On earth leakage, a residual-current breaker sends mains current through a small coil, which draws in a plunger. This part carries the winding and guides the plunger.

Datum: plunger's axis and the inner face of the yoke leg that holds the fixed core; x into the coil (mm).

- Winding: 1,450 turns of wire, 0.12 mm over its enamel.
- Yoke: inner faces at x 0 and 13, back 7 mm above the axis. The far leg, 1 mm thick, has a fork 7 mm wide.
- Fixed core: 5.15 mm across, x 0 to 5.
- Plunger: 5 mm across and 9 mm long, with 3 mm of travel beyond the core. A light spring returns it; stop it there.
- Case wall: x 18.
- Current: 230 V across 90 ohms, 2.6 A, until the contacts open within 0.1 s.
- Make 300,000 a year.

Laid side by side, 1,450 turns need 1,450 x 0.12² = 21 mm². Between the flanges there is a space 11.1 mm long and 2.15 mm deep, 24 mm², so the winding stays below the rims.

Plain flanges would give the winding's inner end no way out: it would climb past all 16 layers, with nearly the full 230 V between it and the outermost and only enamel to part them. So the flange at the fixed core's leg has a groove 0.5 mm wide and 0.5 mm deep in its inner face, from barrel to rim on the yoke's open side. At the bottom of the groove the wire lies clear of the layers, and 0.4 mm of flange stays between wire and yoke.

The flanges are 0.9 mm thick and 11.2 mm across, and their outer faces stand 12.9 mm apart. They locate the bobbin between the yoke's legs with 0.1 mm to spare.

The barrel is 6.9 mm outside and runs on through the yoke's 7 mm fork, because the resting plunger reaches past that leg. Its bore is 5 + 3 + 9 = 17 mm deep for core, stroke and plunger. A 0.8 mm floor stops the plunger's return, 0.2 mm before the case wall. At its mouth the bore is 5.25 mm wide, 0.1 mm more than the fixed core.

The coil heats quickly at 2.6 A, so the material is PBT-GF30 V0, which is stiff when warm and flame-retardant. It is injection moulded in a tool split along the axis and square to the groove, so that the groove draws freely, with a sliding core for the bore. Without draft, a bore 17 mm deep would grip that core as the plastic shrinks. So it tapers by 0.25° a side, from 5.25 mm at the mouth to 5.1 mm at the floor, which still leaves the plunger 0.1 mm of play at its tightest, and the fixed core 0.06 mm at its inner end.

CAD program (FreeCAD, mm):

```python
"""Trip bobbin, its axis along z. The brief's x 0 lies at z = -3, and its x runs toward -z."""

import FreeCAD as App
import Part
from FreeCAD import Vector

YOKE_X = (-17, -2)
YOKE_T = 1
TUBE_D, TUBE_BORE, TUBE_END, TUBE_FLOOR, FLANGE_D, FLANGE_T = 6.9, 5.25, -20.8, 0.8, 11.2, 0.9
BORE_END, GROOVE = 5.1, 0.5  # the bore's width at its floor, for draft; the groove's width and depth

TUBE_MOUTH = YOKE_X[1] - YOKE_T

floor = TUBE_END + TUBE_FLOOR

WINDING_X = YOKE_X[0] + YOKE_T + 0.1 + FLANGE_T, TUBE_MOUTH - FLANGE_T

r, rim, (z0, z1) = TUBE_D / 2, FLANGE_D / 2, WINDING_X

tube = Part.makeCylinder(r, TUBE_MOUTH - TUBE_END, Vector(0, 0, TUBE_END))
# Way out for the winding's inner end; the yoke's open side lies toward this program's +x
groove = Part.makeBox(FLANGE_D, GROOVE, GROOVE, Vector(0, -GROOVE / 2, z1))
flanges = [Part.makeCylinder(rim, FLANGE_T, Vector(0, 0, z)).cut(groove) for z in (z0 - FLANGE_T, z1)]
bore = Part.makeCone(BORE_END / 2, TUBE_BORE / 2, TUBE_MOUTH - floor, Vector(0, 0, floor))

result = tube.multiFuse(flanges).cut(bore).removeSplitter()
Part.show(result)
```
